Join a sweeper's disc brush to its gearmotor. Take the motor's mounting face as the datum and measure downward.

The output shaft is 16 in diameter and 48 long, with a 5 mm cross hole at 26. The sheet that carries the motor ends at 4. The brush disc's top face lies at 52. The disc has an 18 bore and three 9 mm holes on a 48 circle, and is 10 thick there; dealers change it from below, so its fixings must not need a hand above the disc.

Peak torque is 14 Nm, and a post can push the disc sideways with 1.6 kN. The brush turns at 120 rpm in wet grit. Each machine has two, which makes 200 a year.

This is a flanged sleeve, turned and bored from C45, then cross-drilled, tapped and zinc plated. Brass plating is wrong for wet grit: it is nobler than steel, so the C45 rusts wherever grit scratches through. Zinc protects the steel at a scratch, as it corrodes first. The bore is 16.02 after plating, so it is turned larger by twice the zinc's thickness.

The sleeve is 28 across and 38 high. It ends 10 below the motor's sheet and leaves 6 mm of wall round the 16.02 bore. It grips the shaft over 34 mm, twice its diameter, so a sideways knock bears on the bore and not on the pin.

A 5 mm spring pin through sleeve and shaft carries the torque. At 14 Nm each of its two shear faces sees 14 / 0.016 = 875 N, a small part of what such a pin holds. The pin is 28 long, level with the sleeve's surface.

The flange is 64 across and 8 thick. Its three M8 threads run right through, with over six turns each, so the disc is changed with three screws from below and no nuts.

The part in build123d (millimetres):

```python
"""Brush hub. z = 0 is its face on the disc, 52 below the motor's mounting face, and z points up to the motor."""

import math
from build123d import *

BRUSH_PCD = 48
BRUSH_PIN = 26
BRUSH_HUB = ((8.5, 0), (31.5, 0), (32, 0.5), (32, 7), (31, 8), (14, 8), (14, 37), (13, 38), (8.5, 38), (8.01, 37.5), (8.01, 0.5))  # zinc plated; the bore is 16.02 after plating


def anticlockwise(corners):
    corners = list(corners)
    area = sum(a[0] * b[1] - a[1] * b[0] for a, b in zip(corners, corners[1:] + corners[:1]))
    return corners if area > 0 else corners[::-1]


def turns(corners):
    """For each corner (x, y, radius): its point, the directions in and out, its radius, and 1 for a left turn or -1."""
    points = [Vector(*c[:2]) for c in corners]
    for k, (p, c) in enumerate(zip(points, corners)):
        a, b = (p - points[k - 1]).normalized(), (points[(k + 1) % len(points)] - p).normalized()
        yield p, a, b, c[2] if c[2:] else 0, math.copysign(1, a.cross(b).Z)


def outline(corners):
    """The face inside a polygon with rounded corners."""
    ends, edges = [], []
    for p, a, b, r, _ in turns(anticlockwise(corners)):
        reach = r * abs(a.cross(b).Z) / (1 + a.dot(b))
        ends.append((p - a * reach, a, p + b * reach, r))
    for k, (start, way, end, r) in enumerate(ends):
        edges.append(Edge.make_line(ends[k - 1][2], start))
        if r:
            edges.append(Edge.make_tangent_arc(start, way, end))
    return Face(Wire(edges))


def at(point, way=(0, 0, 1), x_way=None):
    """The place of a piece whose own z axis points that way."""
    return Plane(point, x_dir=x_way or ((0, 1, 0) if abs(Vector(way).X) > 0.999999 else Vector(1, 0, 0).project_to_plane(Plane((0, 0, 0), z_dir=way))), z_dir=way).location


def turned(profile):
    with BuildPart() as piece:
        with BuildSketch(Plane.XZ):
            add(outline(profile))
        revolve(axis=Axis.Z)
    return piece.part


with BuildPart() as hub:
    add(turned(BRUSH_HUB))
    with PolarLocations(BRUSH_PCD / 2, 3, 90):
        Hole(8 / 2)  # M8
    with Locations(at((0, 0, BRUSH_PIN), (1, 0, 0))):
        Hole(5 / 2)

result = hub.part
```
